To start a kettle, the user presses this button on the handle; at the boil a steam switch throws it back. It rides on the switch's lever, which turns 12 degrees about a pivot. All heights are from that pivot, with the lever level. The lever's top face is at 4.5 mm and carries two upright pins, 3 mm in diameter and 2.8 mm tall, 12 mm apart along the lever. At mid-length a lug on each side, 6 mm long, makes the lever 12.2 mm wide, with its underside at 3 mm. The button shows through a round-cornered window, 40 by 15 mm, whose edge is about 12 mm up at the middle. Live terminals lie below. Beyond the end that is pressed to start the kettle stands a fixed bulkhead. At the pivot's height it is 17.6 mm from the pivot, measured along the lever, and it leans away from the button as it rises, at 50 degrees from upright. A thumb may press with 30 N. We need 200,000 a year, for a kitchen with steam and splashes.

With live terminals below, the button is flame-retardant polypropylene, moulded with a gloss face. It is a shell with walls of about 1.6 mm, thinning to about 1 mm in the sloping end that is pressed to start the kettle. It is cored out from below so that the face does not sink. The face rises toward that end, so both sockets are bored right up to its 1.6 mm wall: about 8.5 mm deep at x = -6 and 7 mm at x = 6. A bore of 7.2 mm at x = -6 would leave 3 mm of plastic over it, which would sink.

Two sockets drop over the lever's pins and take the sideways push. Two clips, 5 mm wide, snap 0.5 mm under the lugs, so the button goes on with one push and needs no screw. One slide under the skirt forms the grooves of both clips.

The sides narrow upward from 14.4 to 13.6 mm, which keeps them clear of the 15 mm window. The top is shorter than the skirt, so the ends can dip as the button tilts. A hollow of 50 mm radius in the face guides the thumb. One end of the skirt is cut back at 11 degrees, so that it clears the bulkhead as it dips.

The part in CadQuery (millimetres):

```python
"""Rocker; z = 0 lies 10 mm above the lever's pivot."""

import cadquery as cq

PLAY = 0.3
DRAFT = 0.6
ROCKER = [(-6, 0.3, 40.5, 14.4), (0.5, 0.4, 35, 14.2), (7, 1.8, 23.5, 13.6)]  # z, x, length, width
ROCKER_R, THUMB, THUMB_R = 6.2, (6.5, 0, 53.1), 50  # its corners, and the hollow in its face
SKIRT_CUT = cq.Plane(cq.Location((-4, 0, ROCKER[0][0]), (0, 11, 0)))  # the rocker's skirt clears the bulkhead
LEVER_Z = -5.5
LEVER_T = 1.5
STEM_X = 6
STEM_D = 3
CLIP_W, CLIP_Y, CLIP_GRIP = 5, 5.6, 0.5  # the rocker clips under two lugs of the lever


def rocker_form(inset):
    sections = []
    for z, x, length, width in ROCKER:
        outline = cq.Workplane("XY", origin=(x, 0, z)).rect(length - 2 * inset, width - 2 * inset).val()
        sections.append(outline.fillet2D(ROCKER_R - inset, outline.Vertices()))
    thumb = cq.Workplane("XZ", origin=THUMB).circle(THUMB_R + inset).extrude(15, both=True)
    return cq.Workplane(obj=cq.Solid.makeLoft(sections)).cut(thumb)


rocker = (
    rocker_form(0)
    .faces("%CYLINDER")
    .edges()
    .fillet(0.6)
    .cut(rocker_form(1.6))
    .cut(cq.Workplane(SKIRT_CUT).rect(80, 40).extrude(-20))
)

# for the lever's stems
stems = cq.Workplane("XY", origin=(0, 0, LEVER_Z)).pushPoints([(-STEM_X, 0), (STEM_X, 0)])
sockets = (
    stems.circle(2.7)
    .extrude(15, taper=-DRAFT)
    .intersect(rocker_form(0.8))
    .cut(stems.circle((STEM_D + PLAY) / 2).extrude(15, taper=DRAFT))  # right through: the face's wall closes them
)

# clips
skirt, side, catch, neck = ROCKER[0][0], ROCKER[0][3] / 2, LEVER_Z - LEVER_T - 0.15, CLIP_Y + CLIP_GRIP + 0.1
clip = (
    cq.Workplane("YZ")
    .polyline(
        [
            (side, skirt),
            (neck, skirt),
            (neck, catch),
            (CLIP_Y, catch),
            (CLIP_Y, catch - 0.4),
            (neck + 0.1, catch - 1.5),
            (side - 0.1, catch - 1.5),
        ]
    )
    .close()
    .extrude(CLIP_W / 2, both=True)
)

result = rocker.union(sockets).union(clip).union(clip.mirror("XZ"))
```
